An outside cable, 10 mm thick, runs along one of the robot's arms. Design the piece that holds it off the arm tube. Origin: the tube's axis; y points to the cable.

The tube is carbon fibre, 60 mm across, and must not be drilled or scratched. The cable's centre is at y = 45. From behind, a half-ring strap, 11 mm wide, closes round the tube. Its two M4×20 screws stand at x ±39, and their ends reach y = 10. In front, a clip 53 mm long and 11 mm wide presses the cable down with two M4×16 screws at x ±20, which go 8 mm past y = 45.

The cable tugs with perhaps 20 N as the arm swings. The arm is washed daily. The tooling budget has nothing left for this piece. 1000 a year.

The tube allows no holes, so the saddle has to grip it, and it should be softer than carbon fibre. PA6 does that and takes threads. With no money for a mould, it is milled from block, so its outline is the same through the full 11 mm of width.

A half ring 5 mm thick lies on the tube and ends in two lugs, tapped M4 at x ±39 for the strap's screws. PA6 swells when wet. The saddle therefore stops 0.75 mm short of the tube's middle plane, so the slit to the strap stays open and the grip stays firm.

A solid block 53 mm wide rises to y = 45, with a half-round seat of 9.6 mm that squeezes the 10 mm cable slightly. At x ±20 it has M4 threads 10 mm deep, enough for the 8 mm of screw. About 8 mm of plastic stays between those holes and the tube.

The model, in FreeCAD:

```python
"""Arm saddle."""

import math
import FreeCAD as App
import Part
from FreeCAD import Vector

PITCH = {3: 0.5, 4: 0.7, 5: 0.8, 6: 1, 8: 1.25, 10: 1.5, 12: 1.75}
CLIP_THREAD = 10
TUBE_D = 60
CABLE_SEAT_D = 9.6
CLAMP_T = 11
CLIP_L = 53
CLIP_SCREW = 20
BAND_T, LUG_X, LUG_W, LUG_H = 5, 39, 10, 10
BAND_GAP = 0.75                  # half the slit of an arm's band, which stays open when the PA6 has swollen
ARM_CABLE_Y = 45


def tap_drill(d):
    return round(d - PITCH[d] + 0.001, 1)


def drill_depth(d, thread):
    return thread + 2 * PITCH[d]


def tapped(d, thread):
    """A blind tapped hole, from z = 0 downward, with the drill's run-out and point."""
    r, deep = tap_drill(d) / 2, drill_depth(d, thread)
    point = r * math.tan(math.radians(20))
    hole = Part.makeCylinder(d / 2, thread, Vector(0, 0, -thread))
    drill = Part.makeCylinder(r, deep - thread, Vector(0, 0, -deep))
    tip = Part.makeCone(0, r, point, Vector(0, 0, -deep - point))
    return hole.multiFuse([drill, tip]).removeSplitter()


ALONG_Y = App.Rotation(Vector(1, 0, 0), -90)


def band():
    """Half a ring round the arm tube, with two lugs; the saddle also has a seat for the cable."""
    z = -CLAMP_T / 2
    outer_r = TUBE_D / 2 + BAND_T
    width = 2 * LUG_X + LUG_W
    ring = Part.makeCylinder(outer_r, CLAMP_T, Vector(0, 0, z))
    lugs = Part.makeBox(width, 2 * LUG_H, CLAMP_T, Vector(-width / 2, -LUG_H, z))
    seat = Part.makeBox(CLIP_L, ARM_CABLE_Y, CLAMP_T, Vector(-CLIP_L / 2, 0, z))
    body = ring.multiFuse([lugs, seat]).removeSplitter()

    corners = [e for e in body.Edges
               if isinstance(e.Curve, Part.Line)
               and e.BoundBox.ZLength > CLAMP_T - 0.01
               and e.CenterOfMass.y > 1
               and abs(math.hypot(e.CenterOfMass.x, e.CenterOfMass.y) - outer_r) < 0.01]
    body = body.makeFillet(2.5, corners)

    other_half = Part.makeBox(width + 2, outer_r + 1 + BAND_GAP, CLAMP_T + 2,
                              Vector(-width / 2 - 1, -outer_r - 1, z - 1))
    tube = Part.makeCylinder(TUBE_D / 2, CLAMP_T + 2, Vector(0, 0, z - 1))
    cable = Part.makeCylinder(CABLE_SEAT_D / 2, CLAMP_T + 2, Vector(0, ARM_CABLE_Y, z - 1))
    return body.cut(other_half).cut(tube).cut(cable)


saddle = band()
for side in (1, -1):
    saddle = saddle.cut(Part.makeCylinder(2, LUG_H + 2, Vector(side * LUG_X, 0, 0), Vector(0, 1, 0)))
    place = App.Placement(Vector(side * CLIP_SCREW, ARM_CABLE_Y, 0), ALONG_Y)
    saddle = saddle.cut(tapped(4, CLIP_THREAD).transformed(place.toMatrix()))

result = saddle.removeSplitter()
Part.show(result)
```
